A 21 mm towing cable enters a sealed housing here. Your part squeezes a rubber ring onto the cable's jacket and keeps it squeezed. The cable's pull is taken elsewhere.

Heights are from the housing's outer face, on the cable's axis:

- the gland's body has a 39 mm collar up to 8 mm;
- an M32 × 1.5 outside thread from 11 to 22 mm;
- a plain 28.8 mm nose up to 28 mm, which supports the ring from below.

The FKM ring is 20.6 mm inside, 29 mm outside and 9 mm high.

A camera, 35 mm in diameter and 16 mm high, stands on the same face with its axis 38 mm away. It looks out past your part, so block as little of its view as you can.

Resin, hot air at 0.5 bar and dragging along the pipe are normal. It must be possible to tighten it later. 30 a year.

Rubber seals only if it has nowhere else to go. The cap's 29 mm bore slides over the body's nose and closes the ring in. It ends in a 45-degree cone down to a 22 mm hole for the cable. The ring holds about 2950 mm³ and the closed chamber about 2790, so drawing up the cap drives rubber into the jacket.

I turn it from 303 stainless, which withstands dragging and resin and cuts cleanly. Polishing leaves little for resin to grip. The bore, M32 × 1.5 thread and cone come first, so that they share one axis.

The outside is 40 mm across. The camera's edge is 20.5 mm from the cable's axis, so 0.5 mm remains. Over the last 7 mm the cap tapers to 28 mm, which opens the camera's view.

It is 31 mm long and sits 1 mm above the collar when first tightened. That gap is left for drawing it up later. Round and polished all over, the cap would give no spanner a grip. So before polishing I mill two flats on it, 36 mm across, from 10 mm above its lower end up into the taper. There a spanner passes 3 mm above the camera, or 2 mm once the gap is used up, and the thinnest wall is still 1.7 mm.

CAD program (CadQuery, mm):

```python
"""Gland cap. Its bore is the seal's chamber, and ends in a cone; it stands off the collar, and can be drawn up further. z = 0 is its lower end, 9 mm above the housing's outer face when first tightened."""

import cadquery as cq

RELIEF = 0.3
GLAND_CAP_THREAD = 32
CABLE_D = 21

GLAND_CAP_L = 31
GLAND_CAP_MOUTH, GLAND_CAP_THREAD_L, GLAND_CAP_RELIEF, GLAND_CAP_CONE = 5.5, 14, 17, 26
GLAND_CAP_FLATS, GLAND_CAP_FLATS_AT = 36, 10  # two flats for a spanner, which passes above the camera
GLAND_SEAL = (CABLE_D - 0.4, 29, 9)  # more rubber than its chamber holds, so the cap's cone drives it into the jacket

r, chamber, neck = GLAND_CAP_THREAD / 2, GLAND_SEAL[1] / 2, CABLE_D / 2 + 0.5

blank = (
    cq.Workplane("XZ")
    .polyline([
        (r + RELIEF, 0),
        (19, 0),
        (20, 1),
        (20, GLAND_CAP_L - 7),
        (14, GLAND_CAP_L),
        (neck, GLAND_CAP_L),
        (neck, GLAND_CAP_CONE + chamber - neck),
        (chamber, GLAND_CAP_CONE),
        (chamber, GLAND_CAP_RELIEF),
        (r + RELIEF, GLAND_CAP_RELIEF),
        (r + RELIEF, GLAND_CAP_THREAD_L),
        (r, GLAND_CAP_THREAD_L),
        (r, GLAND_CAP_MOUTH),
        (r + RELIEF, GLAND_CAP_MOUTH),
    ])
    .close()
    .revolve(360, (0, 0, 0), (0, 1, 0))
)

flats = (
    cq.Workplane("XY")
    .workplane(offset=GLAND_CAP_FLATS_AT)
    .pushPoints([(s * (GLAND_CAP_FLATS + GLAND_CAP_L) / 2, 0) for s in (-1, 1)])
    .rect(GLAND_CAP_L, 2 * GLAND_CAP_L)
    .extrude(GLAND_CAP_L)
)

result = blank.cut(flats)
```
